The top housing of a model aircraft servo closes the gear room and carries the whole servo on its tray. Datum: centre of the servo's underside, x toward the output, z up, mm.

- Seam at z 24, 39.8 x 19.6, over a lip 37.1 x 17.3, 0.8 high, its corners cut away to a radius of 2.4 round the screws.
- Tray holes on 48 x 10; grommets with a waist 4.3 across and 2.6 long, lower end at z 26.4.
- Four 2 mm thread-forming screws at (±17.7, ±7.6), reaching z 29.1.
- Output at x 10: bearing 10 x 3 from z 33.3, shaft 6. The arm sweeps above z 38.5.
- Pins of 1.5 at x −0.8 and 1.2 at x −9.8, tops at z 34.6. Their gears reach z 33.0; round the first pin, a recess 4.6 across goes down to z 32.4.
- Wheels to clear: on the output 16.7 across, z 25.2 to 30; on the first pin 14.5, z 30.2 to 33; on the second 15.2, z 23.8 to 25.4, and above that 10 to z 29.8 and 5.2 to z 33.
- A lug on the output, 2.6 wide, radius 6.8, z 30 to 32.6, must stop at ±95° from +x.
- A 6 x 10.3 label.

Loads: 51 N on the bearing, 67 N on the lug, 20 N sideways at z 42.5. We need 50,000 a year.

It is an ABS injection moulding. The core forms the gear room, every seat and the undersides of the tabs, so bearing and pin sockets are positioned by one half of the tool.

The side walls are 1.1 mm and the end walls, which carry the tabs, 1.3 mm. A 20 N pull acts about 15 mm above the tabs: 20 x 15 / 48 = 6 N at each end. At a 4 mm lever that bends the 18.3 x 2.6 mm tab to about 1.2 MPa. A rib stiffens each root.

The bearing seat is 0.04 mm undersize for a light press and is relieved over the inner ring. The pin sockets have 0.01 mm of play and wide lead-ins, which draw the pins in as the cover goes on. Two blocks stop the lug. They are cored to 0.9 mm walls, against sink marks, and tied to roof and side wall.

The label lies in a recess 0.35 mm deep. The screw pilots are 1.6 mm.

CAD program (FreeCAD, mm):

```python
"""Gear cover."""

import FreeCAD as App
import Part
from FreeCAD import Vector
from math import acos, cos, radians, sin, tan

CASE_L = 40.6
CASE_W = 20.4
WALL, END_WALL = 1.1, 1.3  # END_WALL carries the tabs
Z_LOW_SEAM, Z_TOP_SEAM = 2.2, 24.0
DRAFT, CASE_DRAFT = 0.5, 1.0
CASE_TAPER = 2 * (Z_TOP_SEAM - Z_LOW_SEAM) * tan(radians(CASE_DRAFT))
SEAM_L, SEAM_W = CASE_L - CASE_TAPER, CASE_W - CASE_TAPER
SCREW_X, SCREW_Y = 17.7, 7.6
SCREW_PLACES = [(sx * SCREW_X, sy * SCREW_Y) for sx in (-1, 1) for sy in (-1, 1)]
SCREW_PILOT_D = 1.6
COVER_BOSS_R = 2.0
COVER_CORNER_R = 0.8
Z_TAB, TAB_T, TAB_SPAN, TAB_W, TAB_R = 26.4, 2.6, 54.4, 18.3, 0.7
MOUNT_X, MOUNT_Y, MOUNT_D = 48.0, 10.0, 4.3  # standard servo hole pattern
RIB_T, RIB_L, RIB_H, TAB_BLEND = 1.2, 4.4, 1.8, 0.4
X_PARTING, PARTING_STEP, SHUT_DRAFT = 19.0, 0.08, 3.5  # the mould's parting rises to the tabs here
Z_NOSE, Z_LEDGE, Z_ROOF, Z_TAIL = 32.4, 35.3, 35.9, 33.0
PANEL_X0, PANEL_X1, PANEL_W, PANEL_SLOPE = -14.2, -2.4, 18.3, 38.0
PANEL_RIM, PANEL_DEPTH = 0.7, 0.35
ROOF_X0, ROOF_X1, ROOF_W = -0.7, 18.3, 18.2
ISLAND_X, ISLAND_R, ISLAND_W = -1.7, 1.4, 4.4
NOTCH_X, NOTCH_R, NOTCH_W = -1.1, 2.0, 5.6  # the groove bends round the middle pin
DIMPLE_X, DIMPLE_Y, DIMPLE_D, DIMPLE_DEPTH = 0.9, 5.0, 2.6, 0.45
CONE_FOOT_R, CONE_TOP_R, CONE_RING_R, Z_CONE, Z_BOSS = 7.1, 5.6, 4.5, 37.2, 37.4
CONE_BLEND, CONE_EDGE_R = 1.2, 0.6
SHAFT_HOLE_D = 6.5
EDGE_R = 0.3
INSIDE_R = 0.4
Z_CEILING = 34.3
STAGE_3 = {"module": 0.4, "pinion": 10, "wheel": 35}  # gear 2 to gear 3
STAGE_4 = {"module": 0.6, "pinion": 10, "wheel": 26}  # gear 3 to output: coarse, broad-footed teeth that bear the stall
X_OUT = 10.0
X_MID = X_OUT - STAGE_4["module"] * (STAGE_4["pinion"] + STAGE_4["wheel"]) / 2  # middle pin
X_FAR = X_MID - STAGE_3["module"] * (STAGE_3["pinion"] + STAGE_3["wheel"]) / 2  # far pin above, motor below
END_PLAY, LEAD_IN = 0.2, 0.3
SOCKET_PLAY = 0.01
BEARING_PRESS = 0.04
MID_PIN_D = 1.5
FAR_PIN_D = 1.2
Z_PIN_TOP = 34.6
PIN_BOSS_R = 1.7
Z_GEAR_1 = 22.3
GEAR_1_H = 3.2
Z_GEAR_2 = 23.8
GEAR_2_H = 9.2
Z_GEAR_3 = Z_GEAR_1 + GEAR_1_H
GEAR_3_H = 7.5
HUB_RECESS = 0.6
Z_OUT_WHEEL = 25.2
OUT_FACE = 4.8
BEARING_D = 10.0
BEARING_W = 3.0
Z_BEARING = 33.3
LUG_W = 2.6
STOP_T = 3.3
STOP_WALL = 0.9
TRAVEL = 95
UP, DOWN = Vector(0, 0, 1), Vector(0, 0, -1)


def slope(height, angle):
    return height * tan(radians(angle))


def outline(length, width, radius, centre):
    """A horizontal rectangle, with rounded corners if it has a radius."""
    x, y = length / 2 - radius, width / 2 - radius
    corners = [(x, y), (-x, y), (-x, -y), (x, -y)]
    if radius == 0:
        return Part.makePolygon([centre + Vector(cx, cy, 0) for cx, cy in corners + corners[:1]])
    arcs = [Part.makeCircle(radius, centre + Vector(cx, cy, 0), UP, 90 * i, 90 * i + 90) for i, (cx, cy) in enumerate(corners)]
    edges = []
    for i, arc in enumerate(arcs):
        last = arcs[i - 1]
        edges += [Part.makeLine(last.valueAt(last.LastParameter), arc.valueAt(arc.FirstParameter)), arc]
    return Part.Wire(edges)


def drafted(length, width, radius, height, draft, base):
    """A block that narrows away from its base; it hangs down if the height is negative."""
    inset = slope(abs(height), draft)
    end_radius = radius - inset if radius else 0
    end = outline(length - 2 * inset, width - 2 * inset, end_radius, base + Vector(0, 0, height))
    return Part.makeLoft([outline(length, width, radius, base), end], True, True)


def drafted_pin(radius, height, draft, base, direction):
    """A round pin that narrows away from its base."""
    return Part.makeCone(radius, radius - slope(height, draft), height, base, direction)


def slab(points, half_width):
    """A prism with its outline in x and z, reaching equally far to both sides."""
    wire = Part.makePolygon([Vector(x, -half_width, z) for x, z in points + points[:1]])
    return Part.Face(wire).extrude(Vector(0, 2 * half_width, 0))


def round_corner(before, corner, after, radius):
    """Start, middle and end of the arc that rounds a corner."""
    a, b = (before - corner).normalize(), (after - corner).normalize()
    half = a.getAngle(b) / 2
    middle = (a + b).normalize()
    reach = radius / tan(half)
    return corner + a * reach, corner + middle * (radius / sin(half) - radius), corner + b * reach


def between_bosses(length, width, radius, z, height, draft):
    """A drafted block that stands on z and leaves the four screw bosses free."""
    block = drafted(length, width, 0, height, draft, Vector(0, 0, z))
    r = radius + slope(height, draft)
    # each boss runs out into its corner
    bosses = [drafted(4 * r, 4 * r, r, -height, draft, Vector(sx * (SCREW_X + r), sy * (SCREW_Y + r), z + height))
              for sx in (-1, 1) for sy in (-1, 1)]
    return block.cut(bosses)


def tear(x_base, width, x_centre, radius):
    """A rounded point that stands on a base line and looks toward +x, at the height of the ledge."""
    reach = Vector(x_base - x_centre, width / 2, 0)
    angle = acos(reach.x / reach.Length) - acos(radius / reach.Length)
    x, y = x_centre + radius * cos(angle), radius * sin(angle)
    start, end = Vector(x, y, Z_LEDGE), Vector(x, -y, Z_LEDGE)
    sides = Part.makePolygon([start, Vector(x_base, width / 2, Z_LEDGE), Vector(x_base, -width / 2, Z_LEDGE), end])
    tip = Part.Arc(end, Vector(x_centre + radius, 0, Z_LEDGE), start).toShape()
    return Part.Face(Part.Wire(sides.Edges + [tip]))


def pilot_mouth(pilot, base):
    """The lead-in of a thread-forming screw, for a pilot hole that runs toward +z."""
    return Part.makeCone(pilot / 2 + LEAD_IN, pilot / 2 - 0.1, 0.5, base)


def under_tabs():
    """What lies below the tabs at both ends, outside the parting line."""
    lean = slope(Z_TAB - Z_TOP_SEAM, SHUT_DRAFT)
    return [slab([(side * (X_PARTING - lean), Z_TOP_SEAM), (side * TAB_SPAN, Z_TOP_SEAM),
                  (side * TAB_SPAN, Z_TAB), (side * X_PARTING, Z_TAB)], CASE_W) for side in (-1, 1)]


def gear_room():
    """The hollow of the gear cover: full width under the shoulder, narrower under the label panel."""
    inner_l, inner_w = SEAM_L - 2 * END_WALL, SEAM_W - 2 * WALL
    nose = (-SEAM_L / 2, Z_NOSE - WALL)
    panel_x = PANEL_X0 + 0.3
    shoulder = slab([(-CASE_L / 2, Z_TOP_SEAM), (CASE_L / 2, Z_TOP_SEAM), (CASE_L / 2, Z_TAIL - 4), (ROOF_X1 - 0.5, Z_CEILING),
                     (PANEL_X1, Z_CEILING), nose], CASE_W / 2)
    under_panel = slab([(panel_x - slope(3, PANEL_SLOPE), Z_CEILING - 3), (PANEL_X1, Z_CEILING - 3),
                        (PANEL_X1, Z_CEILING), (panel_x, Z_CEILING)], PANEL_W / 2 - WALL)
    shoulder = shoulder.fuse(under_panel).removeSplitter()
    room = between_bosses(inner_l, inner_w, COVER_BOSS_R, Z_TOP_SEAM, Z_ROOF - Z_TOP_SEAM, DRAFT)
    return room.common(shoulder).removeSplitter()


z_tab_top, z_floor = Z_TAB + TAB_T, Z_ROOF - PANEL_DEPTH
tail_slope = (SEAM_L / 2 - ROOF_X1) / (Z_ROOF - Z_TAIL)
z_far_mouth, z_socket_end = Z_GEAR_2 + GEAR_2_H + END_PLAY, Z_PIN_TOP + 0.15
pins = ((X_MID, MID_PIN_D, Z_GEAR_3 + GEAR_3_H - HUB_RECESS + END_PLAY), (X_FAR, FAR_PIN_D, z_far_mouth))

# raised label panel with a slanted nose
panel_h = Z_ROOF - Z_NOSE + 1
panel_mid = (PANEL_X0 + PANEL_X1) / 2
foot_x0, foot_x1 = PANEL_X0 - slope(panel_h, PANEL_SLOPE), PANEL_X1 + slope(panel_h, 3)
panel = Part.makeLoft([
    outline(foot_x1 - foot_x0, PANEL_W + 2 * slope(panel_h, 3), 0, Vector((foot_x0 + foot_x1) / 2, 0, Z_NOSE - 1)),
    outline(PANEL_X1 - PANEL_X0, PANEL_W, 0, Vector(panel_mid, 0, Z_ROOF)),
], True, True)
panel = panel.makeFillet(2 * EDGE_R, [e for e in panel.Edges if e.BoundBox.ZLength > 1 and e.CenterOfMass.x < PANEL_X0])
panel = panel.makeFillet(EDGE_R, [e for e in panel.Edges
                                  if abs(e.CenterOfMass.z - Z_ROOF) < 0.001 and e.CenterOfMass.x < PANEL_X1 - 0.01])

cover = drafted(SEAM_L, SEAM_W, COVER_CORNER_R, Z_LEDGE - Z_TOP_SEAM, DRAFT, Vector(0, 0, Z_TOP_SEAM))
# roof over the output
roof_l = SEAM_L / 2 - ROOF_X0
roof = drafted(roof_l, ROOF_W + 0.6, 0, Z_ROOF - Z_LEDGE, 25, Vector(ROOF_X0 - 0.3 + roof_l / 2, 0, Z_LEDGE))
cover = cover.fuse(roof).removeSplitter()
# sloping shoulder and bevelled tail
cover = cover.cut([
    slab([(-SEAM_L / 2, Z_NOSE), (PANEL_X1, Z_LEDGE), (PANEL_X1, Z_ROOF), (-SEAM_L / 2, Z_ROOF)], CASE_W),
    slab([(SEAM_L / 2, Z_TAIL), (SEAM_L / 2, Z_ROOF + 1), (ROOF_X1 - tail_slope, Z_ROOF + 1)], CASE_W),
]).removeSplitter()
shoulder = [f for f in cover.Faces if 0.9 < f.normalAt(0, 0).z < 0.999][0]
ledge_y = SEAM_W / 2 - slope(Z_LEDGE - Z_TOP_SEAM, DRAFT)
ledge = [e for e in cover.Edges
         if abs(e.CenterOfMass.z - Z_LEDGE) < 0.01 and abs(abs(e.CenterOfMass.y) - ledge_y) < 0.01]
cover = cover.makeFillet(EDGE_R, sorted(shoulder.Edges, key=lambda e: e.CenterOfMass.x)[:-1] + ledge)
cover = cover.fuse(panel).removeSplitter()
# groove between panel and roof
cover = cover.cut([
    Part.makeBox(1, CASE_W, 1, Vector(ROOF_X0 - 1, -CASE_W / 2, Z_LEDGE)),
    tear(ROOF_X0, NOTCH_W, NOTCH_X, NOTCH_R).extrude(UP),
]).removeSplitter()
# boss over the middle pin
island = tear(PANEL_X1, ISLAND_W, ISLAND_X, ISLAND_R).extrude(Vector(0, 0, Z_ROOF - Z_LEDGE))
cover = cover.fuse(island).removeSplitter()
# label recess
label = outline(PANEL_X1 - PANEL_X0 - 2 * PANEL_RIM, PANEL_W - 2 * PANEL_RIM, EDGE_R, Vector(panel_mid, 0, z_floor))
cover = cover.cut(Part.Face(label).extrude(UP))
cover = cover.cut([Part.makeCylinder(DIMPLE_D / 2, 1, Vector(DIMPLE_X, y, Z_ROOF - DIMPLE_DEPTH)) for y in (DIMPLE_Y, -DIMPLE_Y)])
# pip in the far dimple
cover = cover.fuse(Part.makeCone(0.7, 0.3, 0.3, Vector(DIMPLE_X, DIMPLE_Y, Z_ROOF - DIMPLE_DEPTH)))
# conical bearing boss, blended into the roof
skirt = CONE_FOOT_R + CONE_BLEND / 2
p = [Vector(X_OUT + r, 0, z) for r, z in ((0, Z_LEDGE), (skirt, Z_LEDGE), (skirt, Z_ROOF), (CONE_FOOT_R, Z_ROOF),
                                         (CONE_TOP_R, Z_CONE), (0, Z_CONE))]
blend = round_corner(p[2], p[3], p[4], CONE_BLEND)
brow = round_corner(p[3], p[4], p[5], CONE_EDGE_R)
boss = Part.Wire([Part.Arc(*blend).toShape(), Part.makeLine(blend[2], brow[0]), Part.Arc(*brow).toShape()]
                 + Part.makePolygon([brow[2], p[5], p[0], p[1], p[2], blend[0]]).Edges)
cover = cover.fuse(Part.Face(boss).revolve(Vector(X_OUT, 0, 0), UP, 360)).removeSplitter()
cover = cover.fuse(Part.makeCone(CONE_RING_R + 0.2, CONE_RING_R, Z_BOSS - Z_CONE, Vector(X_OUT, 0, Z_CONE))).removeSplitter()

# below the tabs the end walls lean the other way
cover = cover.cut(under_tabs())
cover = cover.fuse(drafted(SEAM_L - 2 * PARTING_STEP, SEAM_W - 2 * PARTING_STEP, COVER_CORNER_R,
                           Z_TOP_SEAM - Z_TAB, DRAFT, Vector(0, 0, Z_TAB))).removeSplitter()
# mounting tabs
tabs = drafted(TAB_SPAN, TAB_W, TAB_R, TAB_T, 2, Vector(0, 0, Z_TAB))
tabs = tabs.makeFillet(EDGE_R, [e for e in tabs.Edges if abs(e.CenterOfMass.z - z_tab_top) < 0.001])
cover = cover.fuse(tabs).removeSplitter()
root = SEAM_L / 2 - slope(z_tab_top - Z_TOP_SEAM, DRAFT) - 0.01
# blend at the tabs' roots
blend_w = TAB_W - 4 * EDGE_R
fill = Part.makeBox(2 * TAB_BLEND, blend_w, 2 * TAB_BLEND, Vector(root - TAB_BLEND, -blend_w / 2, z_tab_top - TAB_BLEND))
fill = fill.cut(Part.makeCylinder(TAB_BLEND, blend_w, Vector(root + TAB_BLEND, -blend_w / 2, z_tab_top + TAB_BLEND), Vector(0, 1, 0)))
cover = cover.fuse([fill, fill.mirror(Vector(0, 0, 0), Vector(1, 0, 0))]).removeSplitter()
# ribs, with rounded backs
sunk = WALL / 2
rib = slab([(root - sunk, z_tab_top - sunk), (root + RIB_L * (1 + sunk / RIB_H), z_tab_top - sunk),
            (root - sunk, z_tab_top + RIB_H * (1 + sunk / RIB_L))], RIB_T / 2)
rib = rib.makeFillet(EDGE_R, sorted(rib.Edges, key=lambda e: e.Length)[-2:])
cover = cover.fuse([rib, rib.mirror(Vector(0, 0, 0), Vector(1, 0, 0))]).removeSplitter()
cover = cover.cut([drafted_pin(MOUNT_D / 2, TAB_T, DRAFT, Vector(sx * MOUNT_X / 2, sy * MOUNT_Y / 2, z_tab_top), DOWN)
                   for sx in (-1, 1) for sy in (-1, 1)])

cover = cover.cut(gear_room()).removeSplitter()
for x, d, z_mouth in pins:  # bosses for the pins and the bearing
    cover = cover.fuse(drafted_pin(PIN_BOSS_R - (MID_PIN_D - d) / 2, Z_CEILING - z_mouth, 2, Vector(x, 0, Z_CEILING), DOWN))
cover = cover.fuse(drafted_pin(BEARING_D / 2 + WALL, Z_CEILING - Z_BEARING - END_PLAY, 2, Vector(X_OUT, 0, Z_CEILING), DOWN))
cover = cover.removeSplitter()
z_stop, stop_r0, stop_r1 = Z_OUT_WHEEL + OUT_FACE + 0.4, BEARING_D / 2 + 0.5, SEAM_W / 2 - WALL / 2
stops = [(App.Placement(Vector(X_OUT, 0, 0), App.Rotation(UP, side * TRAVEL))
          * App.Placement(Vector((stop_r0 + stop_r1) / 2, side * (LUG_W + STOP_T) / 2, 0), App.Rotation())).toMatrix()
         for side in (-1, 1)]
# end stops for the output gear's lug: cored blocks, tied to roof and wall
block = drafted(stop_r1 - stop_r0, STOP_T, 0, z_stop - Z_CEILING - 0.2, DRAFT, Vector(0, 0, Z_CEILING + 0.2))
cover = cover.fuse([block.transformed(stop) for stop in stops]).removeSplitter()
core = drafted(stop_r1 - stop_r0 - STOP_WALL - WALL / 2, STOP_T - 2 * STOP_WALL, INSIDE_R,
               Z_CEILING - z_stop, DRAFT, Vector(0.2, 0, z_stop))
cover = cover.cut([core.transformed(stop) for stop in stops]).removeSplitter()
# bearing seat, relieved over the inner ring
seat, top, relief = (BEARING_D - BEARING_PRESS) / 2, Z_BEARING + BEARING_W, BEARING_D / 2 - 0.7
profile = [(0, Z_BEARING), (seat + 0.5, Z_BEARING), (seat, Z_BEARING + 0.5), (seat, top), (relief, top), (relief, top + END_PLAY),
           (SHAFT_HOLE_D / 2, top + END_PLAY), (SHAFT_HOLE_D / 2, Z_BOSS), (0, Z_BOSS), (0, Z_BEARING)]
bearing = Part.Face(Part.makePolygon([Vector(X_OUT + r, 0, z) for r, z in profile]))
cover = cover.cut(bearing.revolve(Vector(X_OUT, 0, 0), UP, 360))
for x, d, z_mouth in pins:  # round sockets for the pins' tops; the lead-ins draw the pins in
    mouth, sink_r = Vector(x, 0, z_mouth), d / 2 + LEAD_IN
    cover = cover.cut(Part.makeCylinder((d + SOCKET_PLAY) / 2, z_socket_end - z_mouth, mouth))
    cover = cover.cut(Part.makeCone(sink_r, 0, sink_r, mouth))
for x, y in SCREW_PLACES:  # pilot holes of the case screws, cored up to the roof
    base = Vector(x, y, Z_TOP_SEAM)
    depth = (Z_TAIL if x > 0 else Z_NOSE - WALL) - Z_TOP_SEAM
    cover = cover.cut(drafted_pin(SCREW_PILOT_D / 2, depth, DRAFT, base, UP))
    cover = cover.cut(pilot_mouth(SCREW_PILOT_D, base))

result = cover.removeSplitter()
Part.show(result)
```
